A full spray tank must not jump out of its drone, yet must come free with one finger movement at each side. Design the catch; two per aircraft, 40,000 a year.

Datum: the pivot's axis at the top of its pedestal, y toward the nose. The pivot is a 5 mm shoulder screw, 6 mm long under a 9 mm head, with an 8 mm wave spring that gives 30 N at 1.7 mm. The pedestal reaches from y −11 to y 21. The tank's face is at y −14. Its pocket is 14 mm deep and 20 mm high, with a ledge that rises to 0.2 mm above the pedestal. A 4 mm peg, 5 mm high, stands 11 mm inboard and 11 mm forward, to stop the catch both shut and open, 90° apart. An antenna leaves 22 mm of radius on the outboard side.

The tank pulls up with 320 N. The tank may sit 1 mm high.

The catch is a two-armed lever: the tank lifts the toe, the screw holds the middle and the heel bears on the pedestal. Glass-filled nylon is strong enough, doesn't corrode and moulds complete.

The toe reaches 25 mm, which puts 11 mm of it into the pocket. The heel is 20 mm long, so it passes the antenna. At 18 mm width both arms meet the peg squarely.

The toe's load acts about 22 mm from the screw: 7.0 N m. A flat bar would be weak at the hole, so the section is a channel 12.5 mm high with an 11 mm groove. That gives about 27 MPa of tension at the underside and 39 MPa of compression at the top. Even three times the tension, at the hole's edge, stays below the roughly 110 MPa of damp nylon.

The floor is 4.3 mm thick, which leaves the spring its 1.7 mm. A 1 mm bevel underneath leads the toe over a high tank. A tab on the heel, 24 mm tall, is for the finger.

The part in CadQuery (millimetres):

```python
"""Tank catch. A turn button: its toe points to -y, into the tank's pocket, and its heel bears on the pedestal and carries the finger tab."""

from math import radians, tan
import cadquery as cq

TANK_CATCH_W, TANK_CATCH_H, TANK_CATCH_TOE, TANK_CATCH_HEEL = 18, 12.5, 25, 20
TANK_CATCH_LEAD, TANK_CATCH_CHANNEL, TANK_CATCH_TAB = 1, 11, (4, 8, 24)
CATCH_T = 4.3


def slope(angle):
    return tan(radians(angle))


def oblong(w, l, r):
    return cq.Sketch().rect(w, l).vertices().fillet(r)


def slab(w, l, r, y, z, height, draft):
    """A block with round corners, w x l at z, that narrows away from z by its draft."""
    return cq.Workplane("XY", origin=(0, y, z)).placeSketch(oblong(w, l, r)).extrude(height, taper=draft)


length = TANK_CATCH_TOE + TANK_CATCH_HEEL
middle = TANK_CATCH_HEEL - length / 2

channel_top = TANK_CATCH_H + 1
half = TANK_CATCH_CHANNEL / 2
half_top = half + (channel_top - CATCH_T) * slope(2)
channel = (
    cq.Workplane("XZ")
    .polyline([(-half, CATCH_T), (half, CATCH_T), (half_top, channel_top), (-half_top, channel_top)])
    .close()
    .extrude(length, both=True)
    .faces("<Z")
    .edges("|Y")
    .fillet(1)
)

catch = slab(TANK_CATCH_W, length, 8, middle, TANK_CATCH_LEAD, TANK_CATCH_H - TANK_CATCH_LEAD, 2)
lead = slab(TANK_CATCH_W, length, 8, middle, TANK_CATCH_LEAD, -TANK_CATCH_LEAD, 45)  # leads the toe over the ledge
tab_w, tab_l, tab_h = TANK_CATCH_TAB
tab = slab(tab_w, tab_l, 1.5, TANK_CATCH_HEEL - tab_l / 2 - 0.5, CATCH_T, tab_h, 1)
pivot = cq.Workplane("XY").circle(2.6).extrude(CATCH_T)

result = catch.union(lead).cut(channel).union(tab).cut(pivot)
```
